We need a carrier that holds the 24 V electrics of a bench machine, with their 230 V mains supply, upright, so that they can be wired outside and put in as one unit.

Datum: floor, front panel and side wall, all inner faces. Distances are behind the front / above the floor.
- Power supply, 340 g, 30 mm thick, on the side toward the wall: M3 threads at 20 and 125 / 24 and 101. No more than 2 mm of screw may enter it.
- Two drivers, 110 g each, on the other side: M3 screws at 114.5 and 144.5 / 121 and 200.
- Controller board, same side: M3 at 15 and 90 / 130 and 187, standing 6.5 mm off the plate.
- Cable clip, M4: 73.5 / 197.5.

The cabinet has screw holes in its floor 23.5 and 143.5 behind the front, and one in the front panel 203.5 up, all 59.5 mm from the wall. A motor reaches 38 mm out from the wall; a heater unit 95 high begins at 68.5. Over the first 50.5 mm behind the front, a guard's face stands 10.2 mm out from the wall; its lip, flat against the front panel, reaches 26.7. Inside height is 235. 400 a year.

The plate has to stand between motor and heater unit, 38 to 68.5 mm from the wall. I place it at 48.5. That leaves 10.5 mm behind the motor and 18.5 in front of the supply, or 8.3 where the guard stands.

The load is under a kilogram, so 1.5 mm sheet is ample with two edges folded. The floor lip and the front lip are both 18 mm deep and turn away from the wall. The floor lip ends 2 mm short of the heater unit. The front lip starts 36 mm above the floor, clear of the other fold at the corner.

Galvanised sheet needs no coating after laser and brake. The supply has its own threads, so it gets plain 3.6 mm holes and is screwed from behind. M3 x 4 screws on 0.8 mm lock washers enter it by 1.7 mm; longer ones could reach live parts. Drivers, board and lips get 4.2 mm holes for pressed-in M3 nuts and standoffs, and the clip a 5.4 mm hole for M4. The standoffs are 8 mm long, of which the sheet takes 1.5. Nobody then has to hold a nut inside the cabinet.

The model, in CadQuery:

```python
"""Chassis plate. Carries supply, drivers and controller board.
x runs toward the front, y away from the wall, z up. The inner faces that the brief measures from
lie at x = 198.5 (front panel), y = 1.5 (side wall) and z = 11.5 (floor)."""

import math

import cadquery as cq

FORE = (1, 0, 0)
FAR = (0, 1, 0)
DOWN = (0, 0, -1)
CLEAR = {2: 2.4, 3: 3.4, 4: 4.5, 5: 5.5, 6: 6.4, 8: 8.5}
CLINCH_HOLE = {3: 4.2, 4: 5.4, 5: 6.4}
SHEET, BEND = 1.5, 1.5
CORNER = SHEET + BEND
CAB_L = 200
FLOOR_Z = 10
LIP = 18
FLOOR_TOP = FLOOR_Z + SHEET
CHASSIS_X, CHASSIS_Y, CHASSIS_TOP = 40, 50, 226
CHASSIS_FLOOR_SCREWS = [(x, CHASSIS_Y + 11) for x in (55, 175)]
CHASSIS_FRONT_SCREW = (CHASSIS_Y + 11, 215)
SUPPLY_X = 126
SUPPLY_Z = 74
SUPPLY_SCREWS = [(a * 52.5, b * 38.5) for a in (-1, 1) for b in (-1, 1)]
CLIP_X = 125
CLIP_Z = 221
CLIP_SCREW = 12
DRIVER_XS, DRIVER_Z, DRIVER_SCREW = (54, 84), 172, 39.5
BOARD_X = 146
BOARD_Z = 170
BOARD_HOLES = [(a * 37.5, b * 28.5) for a in (-1, 1) for b in (-1, 1)]


def flange(start, end, out, up, height, t=SHEET, r=BEND):
    """A right-angle fold on the edge start-end of a sheet's outer face; height counts from that face."""
    normal = cq.Vector(out).cross(cq.Vector(up))
    length = (cq.Vector(end) - cq.Vector(start)).Length
    s = math.sqrt(0.5)
    return (
        cq.Workplane(cq.Plane(origin=start, xDir=out, normal=normal))
        .moveTo(0, 0)
        .threePointArc(((r + t) * s, (r + t) * (1 - s)), (r + t, r + t))
        .lineTo(r + t, height)
        .lineTo(r, height)
        .lineTo(r, r + t)
        .threePointArc((r * s, r + t - r * s), (0, t))
        .close()
        .extrude(length)
    )


low, front = FLOOR_TOP + CORNER, CAB_L - SHEET - CORNER
plate = (
    cq.Workplane("XZ", origin=(0, CHASSIS_Y + SHEET, 0))
    .polyline([(CHASSIS_X, low), (front, low), (front, CHASSIS_TOP), (CHASSIS_X, CHASSIS_TOP)])
    .close()
    .extrude(SHEET)
    .edges("|Y").edges("<X").edges(">Z")
    .fillet(5)
    .pushPoints([(SUPPLY_X + x, SUPPLY_Z + z) for x, z in SUPPLY_SCREWS])
    .circle((CLEAR[3] + 0.2) / 2)
    .cutBlind(SHEET)
    .pushPoints([(x, DRIVER_Z + a * DRIVER_SCREW) for x in DRIVER_XS for a in (-1, 1)])
    .circle(CLINCH_HOLE[3] / 2)
    .cutBlind(SHEET)
    .pushPoints([(BOARD_X + x, BOARD_Z + z) for x, z in BOARD_HOLES])
    .circle(CLINCH_HOLE[3] / 2)
    .cutBlind(SHEET)
    .pushPoints([(CLIP_X, CLIP_Z - CLIP_SCREW)])
    .circle(CLINCH_HOLE[4] / 2)
    .cutBlind(SHEET)
)
plate = plate.union(flange((CHASSIS_X, CHASSIS_Y, low), (front - 1, CHASSIS_Y, low), DOWN, FAR, LIP))
plate = plate.union(
    flange((front, CHASSIS_Y, FLOOR_TOP + 2 * LIP), (front, CHASSIS_Y, CHASSIS_TOP), FORE, FAR, LIP)
)

floor_screws = (
    cq.Workplane("XY", origin=(0, 0, FLOOR_TOP))
    .pushPoints(CHASSIS_FLOOR_SCREWS)
    .circle(CLINCH_HOLE[3] / 2)
    .extrude(SHEET)
)
front_screw = (
    cq.Workplane("YZ", origin=(CAB_L - SHEET, 0, 0))
    .pushPoints([CHASSIS_FRONT_SCREW])
    .circle(CLINCH_HOLE[3] / 2)
    .extrude(-SHEET)
)

result = plate.cut(floor_screws).cut(front_screw)
```
